- Forms one long upper edge of a press bed, 3930 mm over its ends. A deck plate is welded on top, and a vacuum seal presses on the deck above this part, so it must stay straight within about 0.5 mm under load.
- Supported from below at 610 and 1940 mm each side of the bed's centre.
- Ten cross ribs, 101.6 mm high, butt against its inner side, flush top and bottom.
- Side covers are held by M5 screws at 0, ±520, ±702.5, ±1287.5 and ±1872.5 mm from the centre, 15 mm above its lower edge. The far side can't be reached.
- Worst load: 3.9 kN in the middle of an outer span, plus 1.1 N/mm along the length.
- 12 a year.

The outer span is 1330 mm. Bending there is 3.9 x 1330/4 + 0.0011 x 1330²/8, about 1.5 kN·m.

Steel box tube of 101.6 x 101.6 x 5 mm matches the ribs' height, so the deck lies flat on both. It sees about 27 MPa and sags about 0.4 mm, inside the 0.5 mm that the seal allows. A closed section also resists twisting when the load comes in from the ribs on one side.

The rail is one sawn length of 3930 mm. Nine M5 threads are tapped in its outer wall, whose 5 mm gives one screw diameter of thread. They are drilled after welding, since ten ribs and a deck will pull the tube, and the covers must still fit.

CAD program (FreeCAD, mm):

```python
"""Bed top rail."""

import FreeCAD as App
import Part
from FreeCAD import Vector

PLATE_10 = 9.53
PLATE_13 = 12.7
BED_X = 1965
BED_TOP = 781
TOP_RAIL = dict(type="box", w=101.6, h=101.6, wall=5, r=8)
SILL = dict(type="box", w=101.6, h=76.2, wall=5, r=8)
RIB = dict(type="box", w=50.8, h=101.6, wall=3, r=6)
CASTOR_HEIGHT = 240
BED_BOTTOM = CASTOR_HEIGHT + PLATE_13
RIB_Z = BED_TOP - PLATE_10 - RIB["h"] / 2
UPRIGHT_LENGTH = RIB_Z - RIB["h"] / 2 - BED_BOTTOM - SILL["h"]
UPRIGHT_X, UPRIGHT_Z = 610, BED_BOTTOM + SILL["h"] + UPRIGHT_LENGTH / 2
SKIRT_SCREW_RISE, SKIRT_MIDDLE_SCREWS, SKIRT_OUTER_SCREWS = UPRIGHT_LENGTH / 2 + 15, (-520, 0, 520), (-585, 0, 585)
SKIRT_OUTER_X = (UPRIGHT_X + TOP_RAIL["w"] / 2 + BED_X - RIB["w"]) / 2
SKIRT_HOLES = [*SKIRT_MIDDLE_SCREWS, *(side * SKIRT_OUTER_X + x for side in (-1, 1) for x in SKIRT_OUTER_SCREWS)]
Y = Vector(0, 1, 0)


def rounded_bar(length, w, h, r):
    """A solid bar along X, about its middle, with its long edges rounded."""
    bar = Part.makeBox(length, w, h, Vector(-length / 2, -w / 2, -h / 2))
    return bar.makeFillet(r, [e for e in bar.Edges if abs(e.Curve.Direction.x) > 0.5])


def stock(section, length):
    """A sawn length along X, about its middle."""
    w, h, wall, r = section["w"], section["h"], section["wall"], section["r"]
    outside = rounded_bar(length, w, h, r)
    inside = rounded_bar(length, w - 2 * wall, h - 2 * wall, r - wall)
    return outside.cut(inside)


section = TOP_RAIL
length = 2 * BED_X
height = UPRIGHT_Z + SKIRT_SCREW_RISE - RIB_Z

rail = stock(section, length)
holes = [Part.makeCylinder(5 / 2, section["wall"], Vector(x, section["w"] / 2, height), -Y) for x in SKIRT_HOLES]
rail = rail.cut(holes)

result = rail
Part.show(result)
```
